- Bottom half of a 46 g toy quadcopter's body; it carries everything else. 100,000 a year, indoor use, 1 m falls.
- Datum: craft centre, z up from the floor, nose +y; r runs along the diagonals.
- Motors: 7 x 16.5 mm cans at (±33.5, ±33.5), bases at z 21, leads below.
- Upper shell: meets at z 26.5. Screws (1.4) from below at r 40 enter its bosses at z 24.6. Its 1.4 pins, 2.6 long, stand at (18.6, -7.2) and every quarter turn.
- Guard: rests at z 26.5 on the arm ends; 2.8 bosses reach z 23.6 at r 56.2. Legs press up at z 22.5 on the same screws.
- Circuit board: underside z 22.7, holes 1.6 at (±14, ±6.3). Switch lever at x -14.3, travel 2 along y.
- Battery: top z 17.8, enters from the tail. Rails 6.6 wide to y 10; lugs 9 wide, undersides z 19; 3 mm detents at x ±7.6, y -8.1 to -5.2.

This piece has the most neighbours, so I let one moulding locate them all. ABS is stiff enough at 0.9 mm; pods and arms get 1.1 mm because they take the landings. Everything stands upright or opens through the floor, so the tool needs no slides.

Each motor sits between four ribs with beads at 6.8 mm across, which crush 0.1 mm a side on the can. Ledges hold it 1.9 mm above the pod floor, leaving room for the leads.

The battery track is 7.0 mm wide under 9.0 mm lugs, so each side carries on 1.0 mm. Its mouth opens to 9.6 mm and funnels in, and the floor ramps up to meet a sagging pack.

Hexagon sockets, 1.32 mm across flats, grip the 1.4 mm pins on six lines, which is gentler than a full round press. A 0.7 mm lip aligns the rim. Two board posts take screws and two carry pegs. At the arm ends, cheeks 3.2 mm apart locate the guard's bosses.

The model, in CadQuery:

```python
"""Lower shell."""

import math
import cadquery as cq

WALL = 0.9
STOUT_WALL = 1.1  # the pods and the arms, which take the knocks of landing
DRAFT = 1.0
PLAY = 0.1
CRUSH, BEAD_D = 0.1, 0.5  # a crush bead stands this far into the steel that it grips, and is flattened by it
CORNERS = {"front right": 45, "front left": 135, "rear left": 225, "rear right": 315}
MOTOR_SPACING = 67
MOTOR_R = MOTOR_SPACING / math.sqrt(2)  # sizes that end in _R are distances from the centre, along an arm; only PIN_R runs square to a side of the body
BELLY_Z = 18
ARM_Z = 22.5
SEAM_Z = 26.5
SCREW_D = 1.4
SHORT_SCREW = 4
PILOT_D, CLEAR_D, WELL_D, BOSS_D = 1.1, 1.6, 2.9, 3.0
TIP_ROOM = 0.6
RIM_EIGHTH = [(23.6, 0), (23, 5.2), (21.6, 9.8), (21, 13.6), (21.9, 17), (23, 20.2)]
RIM = RIM_EIGHTH + [(22.5, 22.5)] + [(y, x) for x, y in reversed(RIM_EIGHTH)]
BELLY = [(16, 0), (16, 4), (16, 8), (16, 11.5), (16, 14.5), (16, 17), (15.5, 19), (13.8, 19.9), (11.8, 20), (9.6, 20), (7, 20), (3.7, 20), (0, 20)]
BILGE_FULLNESS = 6
RAMP_R, RAMP_ANGLE = 26.2, 38  # facet from the belly up to each arm
VENTS = [(14.4, 14.8, 2.3), (13.6, 10, 1.9)]  # x, y, diameter; in each quarter
NOSE_W, NOSE_Y, NOSE_Z = 9.6, 24.3, 23.5
SILL_W, SILL_Y = 26, -21.7
LAP_H, LAP_IN, LAP_TO_R = 0.7, 0.5, 41.4  # the lower shell's lip: height, distance from the outer face, end on each arm
PIN_R, PIN_ASIDE, PIN_D, PIN_L = 18.6, 7.2, 1.4, 2.6  # one pin on each side of the body
PIN_PRESS, PIN_POST_D, PIN_FLOOR_Z = 0.08, 2.7, 20.5  # it is so much larger than the flats of its hexagon socket
ARM_W, ARM_START_R, STUB_R, ARM_EDGE = 7, 24, 59.5, 0.9
ARM_SCREW_R, LEG_SCREW_R = 40, 56.2
ARM_SEAT_Z = ARM_Z + 1.2
POD_D, POD_DRAFT, POD_EDGE = 10.6, 2, 0.6
POD_SLOT_W, POD_SLOT_FROM, POD_SLOT_H = 1.8, 3.1, 2.2
DIMPLE_D, DIMPLE_DEPTH = 2.4, 0.3
POD_RIB_TOP_Z, LEDGE_D = 25.4, 5.6
WIRE_D = 0.7
FENCE_W, FENCE_TOP_Z = ARM_W - 2 * (STOUT_WALL + WIRE_D + PLAY / 2), SEAM_Z + 0.8
MOTOR_D = 7
MOTOR_Z = 21
MOTOR_SEAT_D = MOTOR_D + PLAY
PACK_TOP_Z = BELLY_Z - 0.2
GRIP_W = 4.6
RAIL_X = GRIP_W / 2 + PLAY + WALL
RAIL_TO_Y = 10
LUG_OUT = 1.2
FLOOR_RAMP = 0.4
TRACK_X, MOUTH_X = RAIL_X + 0.2, RAIL_X + LUG_OUT + 0.3
MOUTH_Y, MOUTH_TOP_Z, FUNNEL_L = -17, 22.7, 3
TONGUE_X = 7.6
TONGUE_W = 3
TONGUE_TIP_Y = -5.2
DETENT_L = 2.9
DETENT_HOLD = 45
BOARD_T = 0.8
BOARD_Z = 22.7
POST_X, POST_Y, PEG_D, PEG_H = 14, 6.3, 1.4, 1.4
BOARD_SCREWS, BOARD_PEGS = [(POST_X, POST_Y), (-POST_X, -POST_Y)], [(POST_X, -POST_Y), (-POST_X, POST_Y)]
SWITCH_X, SWITCH_SLOT = -14.3, (3, 5)
SWITCH_L = 8.5
SWITCH_W = 3.7
SWITCH_PAD_X, SWITCH_PAD_L = -17.7, 11


def level(z):
    return cq.Workplane("XY", origin=(0, 0, z))


def lean(height, angle=DRAFT):
    return height * math.tan(math.radians(angle))


def four_round(part, r=0, start=CORNERS["front right"]):
    """Four copies of a part, turned about the centre and moved out by r."""
    shape = part.val()
    return cq.Workplane("XY").polarArray(r, start, 360, 4).eachpoint(lambda loc: shape.moved(loc))


def cone(bottom_r, top_r, height, at):
    return cq.Workplane(obj=cq.Solid.makeCone(bottom_r, top_r, height, cq.Vector(*at)))


def rounded_block(width, length, corner_r, at, height, taper=0):
    """A block on a rectangle with rounded corners, centred on at."""
    outline = cq.Sketch().rect(width, length).vertices().fillet(corner_r)
    return cq.Workplane("XY", origin=at).placeSketch(outline).extrude(height, taper=taper)


def body_outline(flat, share, inset, z):
    """A closed curve that lies share of the way from a flat's edge to the rim, set in by inset."""
    quarter = [cq.Vector(a) + (cq.Vector(b) - cq.Vector(a)) * share for a, b in zip(flat, RIM)]
    half = quarter + [cq.Vector(-p.x, p.y) for p in quarter[-2:0:-1]]
    ring = half + [p * -1 for p in half]
    up = cq.Vector(0, 0, 1)
    inward = [up.cross((after - before).normalized()) for before, after in zip(ring[-1:] + ring, ring[1:] + ring[:1])]
    points = [p + way * inset + up * z for p, way in zip(ring, inward)]
    return cq.Wire.assembleEdges([cq.Edge.makeSpline(points, periodic=True, parameters=list(range(len(points) + 1)))])


def body_loft(flat, flat_z, fullness, inset):
    """The central body between a flat and the seam. With an inset it is the room inside, and runs past the seam."""
    depth, rows = SEAM_Z - flat_z, 10
    sections = []
    for k in range(rows + 1):
        t = (k / rows) ** 1.5
        rise = depth * t + inset * ((1 - t) ** (fullness / 3) + t**3 / 2)
        sections.append(body_outline(flat, 1 - (1 - t) ** fullness, inset + lean(depth - rise), flat_z + rise))
    return cq.Workplane(obj=cq.Solid.makeLoft(sections))


def arm_bar(to_r, face_z, inset):
    """One arm along x, drafted from the seam to its rounded face."""
    return (
        cq.Workplane("XY", origin=(ARM_START_R, 0, SEAM_Z + inset / 2))
        .rect(to_r - ARM_START_R - inset, ARM_W - 2 * inset, centered=(False, True))
        .extrude(face_z - SEAM_Z + inset / 2, taper=DRAFT)
        .faces("<Z")
        .edges("|X")
        .fillet(max(ARM_EDGE - inset, 0.3))
    )


def lower_skin(inset=0):
    """Belly, arms and pods below the seam as one solid; with an inset, the room inside."""
    stout = inset * STOUT_WALL / WALL
    pod = (
        cq.Workplane("XY", origin=(MOTOR_R, 0, BELLY_Z + stout))
        .circle(POD_D / 2 - stout + lean(stout, POD_DRAFT))
        .extrude(SEAM_Z - BELLY_Z - stout / 2, taper=-POD_DRAFT)
        .edges("<Z")
        .fillet(max(POD_EDGE - inset, 0.25))
    )
    belly, arm = body_loft(BELLY, BELLY_Z, BILGE_FULLNESS, inset), arm_bar(STUB_R, ARM_Z, stout)
    low_z, high_z = BELLY_Z - 1, SEAM_Z + 1
    low, high = [2 * (RAMP_R + lean(z - BELLY_Z, RAMP_ANGLE) - inset / math.cos(math.radians(RAMP_ANGLE))) for z in (low_z, high_z)]
    ramps = (
        level(low_z)
        .rect(low, low)
        .workplane(offset=high_z - low_z)
        .rect(high, high)
        .loft(ruled=True)
        .rotate((0, 0, 0), (0, 0, 1), 45)
    )
    return belly.intersect(ramps).union(four_round(arm)).union(four_round(pod))


def lower_windows():
    """The slots of the pods and the mouth for the battery rails; they run round an edge of the shell."""
    slots = (
        level(BELLY_Z - 1)
        .polarArray(POD_SLOT_FROM, 0, 360, 4)
        .rect(POD_D / 2, POD_SLOT_W + 0.1, centered=(False, True))
        .extrude(POD_SLOT_H + 1, taper=DRAFT)
    )
    mouth = (
        cq.Workplane("XY", origin=(0, MOUTH_Y - 5, BELLY_Z - 1))
        .rect(2 * MOUTH_X + 2 * lean(MOUTH_TOP_Z - BELLY_Z + 1), 10)
        .extrude(MOUTH_TOP_Z - BELLY_Z + 1, taper=DRAFT)
    )
    return mouth.union(four_round(slots, MOTOR_R))


def motor_seat():
    """Four ribs round a motor's can, each with a ledge, a lead-in and a crush bead."""
    floor_z, wall_r, grip = BELLY_Z + WALL / 2, POD_D / 2 - WALL / 2, POD_RIB_TOP_Z - MOTOR_Z - 1.4
    ribs = (
        level(floor_z)
        .polarArray(LEDGE_D / 2, 45, 360, 4)
        .rect(wall_r - LEDGE_D / 2 + 0.15, WALL + 0.2, centered=(False, True))
        .extrude(POD_RIB_TOP_Z - floor_z, taper=DRAFT * 0.6)
    )
    can = (
        cq.Workplane("XZ")
        .polyline([(0, MOTOR_Z), (MOTOR_SEAT_D / 2, MOTOR_Z), (MOTOR_SEAT_D / 2, POD_RIB_TOP_Z - 0.8), (MOTOR_SEAT_D / 2 + 0.5, POD_RIB_TOP_Z + 0.2), (0, POD_RIB_TOP_Z + 0.2)])
        .close()
        .revolve(360, (0, 0, 0), (0, 1, 0))
    )
    bead = level(MOTOR_Z).circle(BEAD_D / 2).extrude(grip).union(cone(BEAD_D / 2, BEAD_D / 8, 0.6, (0, 0, MOTOR_Z + grip)))
    return ribs.cut(can).union(four_round(bead, MOTOR_D / 2 - CRUSH + BEAD_D / 2))


def nose_tab(to_z):
    """The tab that marks the nose, from the seam to to_z."""
    return rounded_block(NOSE_W, 1.7, 0.3, (0, NOSE_Y - 1.7 / 2, SEAM_Z), to_z - SEAM_Z, DRAFT)


def seam_plan(inset, arm_inset, to_r):
    """Body and arms as far as to_r at the seam, set in from their outer faces and as high as the lip."""
    body = level(SEAM_Z).newObject([body_outline(BELLY, 1, inset, SEAM_Z)]).toPending().extrude(LAP_H)
    arms = (
        level(SEAM_Z)
        .polarArray(ARM_START_R, CORNERS["front right"], 360, 4)
        .rect(to_r - ARM_START_R, ARM_W - 2 * arm_inset, centered=(False, True))
        .extrude(LAP_H)
    )
    return body.union(arms)


def lap_lip():
    """The lip that stands on the inner half of the lower shell's rim."""
    outer, inner = seam_plan(LAP_IN, LAP_IN, LAP_TO_R), seam_plan(WALL - 0.02, STOUT_WALL - 0.02, MOTOR_R)
    return outer.cut(inner)


def wire_fences():
    """Two ribs across an arm, one each side of the screw boss. They pilot the boss and keep the leads in a snug groove along each wall."""
    return (
        cq.Workplane("XY", origin=(ARM_SCREW_R, 0, ARM_Z + WALL))
        .rarray(BOSS_D + WALL + PLAY, 1, 2, 1)
        .rect(WALL + PLAY, FENCE_W)
        .extrude(FENCE_TOP_Z - ARM_Z - WALL, taper=DRAFT * 0.6)
        .faces(">Z")
        .edges()
        .chamfer(0.3)
    )


skin, room, seat, nose, windows = lower_skin(), lower_skin(WALL), motor_seat(), nose_tab(NOSE_Z), lower_windows()
lip, fences = lap_lip(), wire_fences()
floor_z = BELLY_Z + WALL

# for the upper shell's pins
post = cone(PIN_POST_D / 2 + lean(SEAM_Z - floor_z), PIN_POST_D / 2, SEAM_Z - floor_z + 0.4, (PIN_R, -PIN_ASIDE, floor_z - 0.4))
posts = lower_skin(WALL * 0.55).intersect(four_round(post, start=0))

shell = skin.union(nose)

# Pad round the switch, and the sill under which the pack enters
shell = (
    shell.union(rounded_block(4, SWITCH_PAD_L, 0.4, (SWITCH_PAD_X + 2, 0, BELLY_Z), 1.5))
    .union(rounded_block(SILL_W, 4, 0.5, (0, SILL_Y + 2, BELLY_Z), 1.5))
    .union(rounded_block(SILL_W, 4, 0.5, (0, SILL_Y + 2, BELLY_Z + 1.5), SEAM_Z - BELLY_Z - 1.5, -DRAFT))
    .cut(room)
)
# the floor stays flat under the switch
shell = shell.cut(rounded_block(SWITCH_W + 0.5, SWITCH_L + 0.5, 0.3, (SWITCH_X, 0, floor_z), WALL, -DRAFT))

# Motor seats, and the pads that the arm screws pull on
pads = (
    level(ARM_Z + WALL / 2)
    .polarArray(ARM_SCREW_R, CORNERS["front right"], 360, 4)
    .rect(WELL_D + 2 * WALL, ARM_W - WALL)
    .extrude(ARM_SEAT_Z - ARM_Z + WALL / 2, taper=DRAFT)
)
shell = shell.union(four_round(seat, MOTOR_R)).union(pads).union(four_round(fences))

# The lip round the rim, and four posts whose sockets grip the upper shell's pins
socket = (
    cq.Workplane("XY", origin=(PIN_R, -PIN_ASIDE, SEAM_Z))
    .polygon(6, (PIN_D - PIN_PRESS) / math.cos(math.radians(30)))
    .extrude(-PIN_L - 2 * PLAY)
)
lead_in = cone(PIN_D / 4, PIN_D / 2 + 0.3, 0.7, (PIN_R, -PIN_ASIDE, SEAM_Z - 0.7))
pilot = cone(PILOT_D / 2, PILOT_D / 2 + lean(SEAM_Z - PIN_FLOOR_Z), SEAM_Z - PIN_FLOOR_Z, (PIN_R, -PIN_ASIDE, PIN_FLOOR_Z))
shell = shell.union(lip).union(posts)
for tool in (socket, lead_in, pilot):
    shell = shell.cut(four_round(tool, start=0))

# Two cheeks stiffen each stub and locate the guard's boss
cheeks = (
    cq.Workplane("XY", origin=(MOTOR_R + MOTOR_D / 2 + 0.4, 0, ARM_Z + WALL))
    .rarray(1, BOSS_D + 0.2 + STOUT_WALL, 1, 2)
    .rect(STUB_R - MOTOR_R - MOTOR_D / 2 - STOUT_WALL, STOUT_WALL, centered=(False, True))
    .extrude(SEAM_Z - ARM_Z - WALL, taper=DRAFT)
)
shell = shell.union(four_round(cheeks))

# Posts of the flight board: two take screws, two carry pegs
board_posts = (
    level(floor_z)
    .pushPoints(BOARD_SCREWS + BOARD_PEGS)
    .circle(BOSS_D / 2 + lean(BOARD_Z - floor_z))
    .extrude(BOARD_Z - floor_z, taper=DRAFT)
)
pegs = level(BOARD_Z).pushPoints(BOARD_PEGS).circle(PEG_D / 2).extrude(PEG_H).faces(">Z").edges().chamfer(0.3)
shell = (
    shell.union(board_posts)
    .union(pegs)
    .copyWorkplane(level(BOARD_Z))
    .pushPoints(BOARD_SCREWS)
    .cskHole(PILOT_D, SCREW_D + 2 * PLAY, 90, SHORT_SCREW - BOARD_T + TIP_ROOM)
)

# Screw holes from below, and the dimple under each motor
shell = (
    shell.copyWorkplane(cq.Workplane(cq.Plane((0, 0, ARM_Z), (1, 0, 0), (0, 0, -1))))
    .polarArray(ARM_SCREW_R, CORNERS["front right"], 360, 4)
    .cboreHole(CLEAR_D, WELL_D, ARM_SEAT_Z - ARM_Z, 3)
    .polarArray(LEG_SCREW_R, CORNERS["front right"], 360, 4)
    .hole(CLEAR_D, 2)
    .cut(four_round(cone(DIMPLE_D / 2, DIMPLE_D / 4, DIMPLE_DEPTH, (0, 0, BELLY_Z)), MOTOR_R))
)

# Openings of the belly
openings = level(BELLY_Z - 1)
for x, y, d in VENTS:
    openings = openings.rarray(2 * x, 2 * y, 2, 2).circle(d / 2)
detent_y = TONGUE_TIP_Y - DETENT_L + lean(BELLY_Z - PACK_TOP_Z, 90 - DETENT_HOLD)
openings = (
    openings.pushPoints([(SWITCH_X, 0)])
    .rect(*SWITCH_SLOT)
    .pushPoints([(-TONGUE_X, detent_y), (TONGUE_X, detent_y)])  # the detents drop in here
    .rect(TONGUE_W + 0.8, DETENT_L, centered=(True, False))
    .extrude(WALL + 1.6)
)
shell = shell.cut(openings)

# Track of the pack's rails: the mouth funnels into it, and there the floor rises to meet the lugs
track_side = [(MOUTH_X, MOUTH_Y - 1), (MOUTH_X, MOUTH_Y), (TRACK_X, MOUTH_Y + FUNNEL_L), (TRACK_X, RAIL_TO_Y)]
track = (
    level(BELLY_Z - 1)
    .polyline(track_side + [(-x, y) for x, y in reversed(track_side)])
    .close()
    .extrude(WALL + 1.6)
)
floor_ramp = (
    cq.Workplane("YZ")
    .polyline([(MOUTH_Y, floor_z - FLOOR_RAMP), (MOUTH_Y + FUNNEL_L, floor_z), (MOUTH_Y + FUNNEL_L, floor_z + 1), (MOUTH_Y, floor_z + 1)])
    .close()
    .extrude(MOUTH_X, both=True)
)
shell = shell.cut(track).cut(floor_ramp).cut(windows)

result = shell
```
